The rod carries up to 1.6 kN of push and 1.8 kN of pull, as the strokes stop, between an air cylinder's piston and its tool plate, at up to 500 mm/s. Distances in mm run back from the plate's rear face.

An M8 screw comes through the plate and reaches 12 into the rod. It is tightened to 12 N·m with the cylinder retracted, when only 7 is open between plate and body. A 14 mm open-end spanner, 6.7 thick, must hold the rod there. At that point the wiper of the 16 mm rod seal touches at 9. The bearing bore is 16.

At 33 the rod pushes on a loose disc, 2.28 thick with a 10.2 hole. Behind it the piston has a 10 mm reamed seat that ends at 44.5, opening as a cone to 12.4 over the last 2.1. Only 3 remains behind that, too little for a nut. The joint must not leak. 3,000 a year.

Seal and bearing both want a hard, smooth surface, so this is C45, turned, ground to 15.9 mm and hard chromed.

With no room for a nut, the rod ends in a 10.03 mm spigot pressed through the piston and riveted into its cone. The press fit also keeps air from leaking along the seat. Pull on the spigot is 1,800 / 79 mm² = 23 MPa. Push goes through the shoulder at 33 mm.

The spanner flats are 14 mm across and 7 mm long, exactly the open gap. They run out in 30° ramps that end at about 8.6 mm, just short of the wiper when the cylinder rests retracted, and the seal's lips ride up these ramps during assembly. The front edge has a matching 30° lead-in.

The M8 thread is 16 mm deep in a 19 mm hole, so the screw cannot bottom.

The model, in CadQuery:

```python
"""Piston rod."""

from math import radians, tan
import cadquery as cq

STROKE = 10
ROD_D = 16
EDGE = 0.3
SMALL_EDGE = 0.2
LEAD_ANGLE = 30  # of the lead-ins on the bore and the rod, which squeeze the seals as they pass
LEAD_RUN = 1 / tan(radians(LEAD_ANGLE))
DRILL_POINT = 140
ROD_PLAY = 0.1  # 0.04 is left after the rod's chrome and the collar's anodising
ROD_GROUND_D = ROD_D - ROD_PLAY
M8 = (8, 1.25, 6.8)
BODY_L = 49.5
COLLAR_AT = 0.5
COLLAR_L = 14.5
BUMPER_T = 3
BUMPER_SUNK = 2
BUMPER_PROUD = BUMPER_T - BUMPER_SUNK
RECESS_L = 2
COVER_T = 7
COVER_AT = BODY_L - RECESS_L - COVER_T
HOLDER_T = 2.28  # stock sheet
HOLDER_AT = COLLAR_AT + COLLAR_L + BUMPER_PROUD
PISTON_AT = HOLDER_AT + HOLDER_T
PISTON_L = COVER_AT - BUMPER_PROUD - STROKE - PISTON_AT
PLATE_T = 10
PLATE_GAP = 7  # to the body, retracted
PLATE_AT = -(PLATE_GAP + STROKE + PLATE_T)
ROD_AT = PLATE_AT + PLATE_T
ROD_SHOULDER_AT = HOLDER_AT - ROD_AT
ROD_LEAD = 0.8
ROD_FLATS = (14, 7)  # across, long: they take the jaws of an ordinary open-end spanner
ROD_THREAD_L = 16  # with the tap's lead
ROD_HOLE_L = 19
SPIGOT_D = 10
SPIGOT_PRESS = 0.03  # ground, in a reamed seat: with the riveted end it keeps the two chambers apart
SPIGOT_L = HOLDER_T + PISTON_L - BUMPER_SUNK
RIVET_FLARE = 1.2
RIVET_L = RIVET_FLARE * LEAD_RUN
RIVET_STOCK = RIVET_L * (2 * RIVET_FLARE / SPIGOT_D + (2 * RIVET_FLARE / SPIGOT_D) ** 2 / 3)  # the spigot's length that fills the countersink
ROD_L = ROD_SHOULDER_AT + SPIGOT_L
ROD_SPIGOT_D = SPIGOT_D + SPIGOT_PRESS


def half_section(points):
    """The outline to revolve about z, from (diameter, depth) corners."""
    return cq.Workplane("XZ").polyline([(d / 2, -depth) for d, depth in points]).close()


def point_length(drill_d):
    return drill_d / 2 / tan(radians(DRILL_POINT / 2))


def tapped_end(thread, thread_l, hole_l):
    """The half section of a countersunk, tapped blind hole in a rod's front face."""
    d, _, core = thread
    return half_section([(0, 0), (d + 2 * SMALL_EDGE, 0), (d, SMALL_EDGE), (d, thread_l), (core, thread_l),
                         (core, hole_l), (0, hole_l + point_length(core))])


riveted = True

if riveted:
    end = [(ROD_SPIGOT_D, ROD_L - RIVET_L), (ROD_SPIGOT_D + 2 * RIVET_FLARE, ROD_L), (0, ROD_L)]
else:
    end = [(ROD_SPIGOT_D, ROD_L + RIVET_STOCK - EDGE), (ROD_SPIGOT_D - 2 * EDGE, ROD_L + RIVET_STOCK), (0, ROD_L + RIVET_STOCK)]
rod = half_section([(0, 0), (ROD_GROUND_D - 2 * ROD_LEAD, 0), (ROD_GROUND_D, ROD_LEAD * LEAD_RUN), (ROD_GROUND_D, ROD_SHOULDER_AT - EDGE),
                    (ROD_GROUND_D - 2 * EDGE, ROD_SHOULDER_AT), (ROD_SPIGOT_D, ROD_SHOULDER_AT), *end]).revolve(360, (0, 0, 0), (0, 1, 0))
rod = rod.cut(tapped_end(M8, ROD_THREAD_L, ROD_HOLE_L).revolve(360, (0, 0, 0), (0, 1, 0)))

# The spanner flats run out in ramps, which the rod seal's lips ride up
across, length = ROD_FLATS
flat = (
    cq.Workplane("XZ")
    .polyline([(across / 2, 0), (across / 2, -length), (ROD_D / 2, -length - (ROD_D - across) / 2 * LEAD_RUN), (ROD_D / 2, 0)])
    .close()
    .extrude(ROD_D / 2, both=True)
)
rod = rod.cut(flat).cut(flat.mirror("YZ"))

result = rod
```
